An encoder cover on the back of a motor must keep out water and oily coolant, to IP67, at up to about 100 °C. This part seals its foot against a flat plastic plate. With the shaft axis as origin, the foot is a 93 mm disc with four straight-edged lugs, one reaching x = 50 from y = -33 to 22 mm and the others every 90°, and a 40 mm wide tower whose end lies at y = 64. Its opening is 81 mm across and continues into the tower, 33.6 mm wide, to y = 58. The M4 screws stand at (44, -28) mm and every 90° from there. Round each, a 13 mm pad on the plate holds the faces 0.8 mm apart. One is needed per motor, 8,000 a year.

The pads set the gap, so the sheet's thickness sets the squeeze: 1 mm pressed to 0.8 is 20%, whatever the screws' torque. Nitrile withstands the oil and is near the top of its useful heat range here.

The outline follows the foot and its opening, so the rubber uses all the width there is. The narrowest strip is 3.2 mm, along the sides of the tower.

Round each pad a 14 mm circle is cut away, which keeps rubber from creeping onto the stop. The circle removes the lug's corner, so the seal passes inside the screws on a strip at least 4.2 mm wide, and the screw holes stay outside the dry space. A steel-rule die cuts the gasket from flat sheet in one stroke.

The part in CadQuery (millimetres):

```python
"""Cover gasket."""

import math
import cadquery as cq

COVER_SCREW_AT = (44, -28)
GASKET_T = 1
STOP_D = 13  # pads round the cover's screws stop it on its gasket
COVER_R = 43
COVER_WALL = 2.5
COVER_FLANGE_R = 46.5
COVER_REACH = 50
COVER_EAR = 33
COVER_SIDE = 22
COVER_CORNER = 3
TOWER_W, TOWER_TOP = 40, 64
TOWER_WALL = 3.2
TOWER_ROOF = 6


def polar(radius, angle):
    return radius * math.cos(math.radians(angle)), radius * math.sin(math.radians(angle))


def turned(point, angle):
    return polar(math.hypot(*point), math.degrees(math.atan2(point[1], point[0])) + angle)


def pinwheel(point):
    return [turned(point, 90 * k) for k in range(4)]


def cover_outline(tower):
    """The cover's flange, seen from behind; the gasket has it with the tower's foot."""
    outline = cq.Workplane("XY").circle(COVER_FLANGE_R).extrude(GASKET_T)
    ear = (
        cq.Workplane("XY")
        .box(COVER_REACH, COVER_EAR + COVER_SIDE, GASKET_T, centered=False)
        .edges("|Z")
        .fillet(COVER_CORNER)
        .translate((0, -COVER_EAR, 0))
    )
    for k in range(4):
        outline = outline.union(ear.rotate((0, 0, 0), (0, 0, 1), 90 * k))
    if tower:
        foot = (
            cq.Workplane("XY")
            .box(TOWER_W, TOWER_TOP, GASKET_T, centered=(True, False, False))
            .edges("|Z")
            .fillet(1)
        )
        outline = outline.union(foot)
    return outline


def cover_opening():
    shaft = (
        cq.Workplane("XY")
        .box(TOWER_W - 2 * TOWER_WALL, TOWER_TOP - TOWER_ROOF, GASKET_T, centered=(True, False, False))
        .edges("|Z")
        .fillet(2)
    )
    return (
        cq.Workplane("XY")
        .circle(COVER_R - COVER_WALL)
        .extrude(GASKET_T)
        .union(shaft)
        .edges("|Z")
        .filter(lambda e: TOWER_W / 2 < e.Center().y < COVER_R)
        .fillet(2)
    )


stops = (
    cq.Workplane("XY")
    .pushPoints(pinwheel(COVER_SCREW_AT))
    .circle(STOP_D / 2 + 0.5)
    .extrude(GASKET_T)
)

gasket = cover_outline(tower=True).cut(cover_opening()).cut(stops)

result = gasket
```
